Every attachment of an arm prosthesis carries this part, which enters the wrist, locks there, and can be half released to turn. Depths run from the wrist face; when home, the part's front end stands 0.3 mm proud.

- Bores of 19 H7 at 2.5 to 4.8 mm and from 6.5 mm inward.
- Twelve fixed teeth at 0 to 2.5 mm, 2.5 mm wide, reaching in to 9.95 mm radius from a 12.8 mm radius.
- A sliding latch, 1.5 mm thick, between 4.8 and 6.5 mm. Its edge stands 7.6 mm from the axis at rest, 8.85 mm after a light press and 9.8 mm after a firm one.
- A sprung ejector pushes on the inner end, 22.7 mm deep, with 34 N.
- After a light press the part comes out 4.1 mm, turns freely and stays captive; a push relocks it.
- Attachments have M12 x 1.5 male threads up to 15 mm long, tightened to 25 N m with high-strength threadlocker. One type tightens on a 10 x 5 mm slug inside.
- 300 N pull, 5 N m twist; wet use; 300 a year.

Nearly everything here is round, so I turn it from free-cutting 303 stainless, mill the twelve gaps in the collar and passivate it. The barrel is 18.94 mm, a close running fit in the bores, and the whole plug is 23 mm long to meet the ejector.

Two grooves make the two stages. At home the latch lies in a groove 15.1 mm across, behind a 17.2 mm ridge that it overlaps by 1 mm. A light press clears the ridge but stays 0.6 mm short of the barrel, so after 4.1 mm the barrel stops on the latch. The second groove, 16.2 mm across, rises to the ridge at 20 degrees, so a push drives the latch back. The nose tapers to 14.5 mm, which passes inside the resting latch and wedges it aside.

The collar, 24 mm by 2.6 mm, has 3 mm gaps. The thread runs 17 mm deep in a 19.5 mm hole, whose flat floor takes the slug. Under the locking groove 1.55 mm of wall remains: 300 N on 66 mm² is 4.5 MPa. Tightening loads this wall far more: 25 N m / (0.2 x 12 mm) is about 10.4 kN, or 158 MPa. With about half the torque as 31 MPa of shear that makes 167 MPa, under the 240 MPa or so at which annealed 303 yields. The same tightening keeps a 5 N m twist from unscrewing the plug.

The floor as drawn is too thin for the type with a slug. A slug rubs at a smaller radius than a shoulder: with a friction of 0.15 the thread takes 1.2 N m per kN and the slug 0.5, so 25 N m presses on the floor with about 14.7 kN. The dimple in the nose leaves 3 mm of floor at the slug's rim: 14.7 kN on pi x 10 x 3 = 94 mm² is 156 MPa of shear, over the 139 MPa or so at which annealed 303 yields in shear. The dimple must go and the hole must end at 18.5 mm, with 16 mm of thread. The floor is then 4.5 mm thick and the shear 104 MPa; 15 mm threads still fit, and 13.5 mm remain in front of the slug.

CAD program (CadQuery, mm):

```python
"""Plug. Z runs from its front end to its nose; when it is home, the wrist face lies at Z = 0.3."""

import cadquery as cq

PLUG_D = 18.94  # runs in the 19 H7 bores of the wrist
PLUG_L = 23
PLUG_NOSE_D = 14.5
PLUG_NOSE_L = 4.5
PLUG_NOSE_R = 4
PLUG_DIMPLE = [(10, 0.5), (8, 0.9)]  # diameter and depth of each step
COLLAR_D = 24
COLLAR_T = 2.6
TEETH = 12
TOOTH_GAP = 3
TOOTH_ROOT_R = 9.7
LOCK_GROOVE = (15.1, 5.1, 6.9)  # diameter, from, to: the latch lies here when the teeth are in mesh
RIDGE_D = 17.2  # between the grooves: a light press lifts the latch over it, but not over the barrel
TURN_GROOVE = (16.2, 8.9, 10.8)  # the latch lies here when the attachment is free to turn
TURN_RAMP = 1.4  # 20 degrees: a push on the attachment drives the latch back
THREAD_D, THREAD_PITCH = 12, 1.5  # M12 x 1.5, the metric thread of terminal devices
THREAD_CORE = THREAD_D - THREAD_PITCH
PLUG_MOUTH = (12.4, 3)
PLUG_THREAD_L = 17
PLUG_HOLE_L = 19.5


def turned(profile):
    """A turned piece about Z, from the (diameter, z) pairs of its half section."""
    points = [(diameter / 2, z) for diameter, z in profile]
    return cq.Workplane("XZ").polyline(points).close().revolve(360, (0, 0, 0), (0, 1, 0))


PLUG_PROFILE = [
    (COLLAR_D, 0), (COLLAR_D, COLLAR_T), (PLUG_D, COLLAR_T), (PLUG_D, LOCK_GROOVE[1]), LOCK_GROOVE[:2], LOCK_GROOVE[::2], (RIDGE_D, LOCK_GROOVE[2]),
    (RIDGE_D, TURN_GROOVE[1] - TURN_RAMP), TURN_GROOVE[:2], TURN_GROOVE[::2], (PLUG_D, TURN_GROOVE[2]), (PLUG_D, PLUG_L - PLUG_NOSE_L), (PLUG_NOSE_D, PLUG_L)]


def make_plug():
    plug = (
        turned([(0, 0), *PLUG_PROFILE, (0, PLUG_L)])
        .edges(cq.selectors.NearestToPointSelector((0, 0, PLUG_L - PLUG_NOSE_L)))
        .fillet(PLUG_NOSE_R)
    )
    gaps = (
        cq.Workplane("XY")
        .polarArray(TOOTH_ROOT_R + 3, 0, 360, TEETH)
        .slot2D(6, TOOTH_GAP)
        .extrude(COLLAR_T)
    )
    plug = plug.cut(gaps)
    for diameter, depth in ((THREAD_CORE, PLUG_HOLE_L), (THREAD_D, PLUG_THREAD_L), PLUG_MOUTH):
        plug = plug.cut(cq.Workplane("XY").circle(diameter / 2).extrude(depth))
    for diameter, depth in PLUG_DIMPLE:
        plug = plug.cut(cq.Workplane("XY", origin=(0, 0, PLUG_L)).circle(diameter / 2).extrude(-depth))
    return plug


result = make_plug()
```
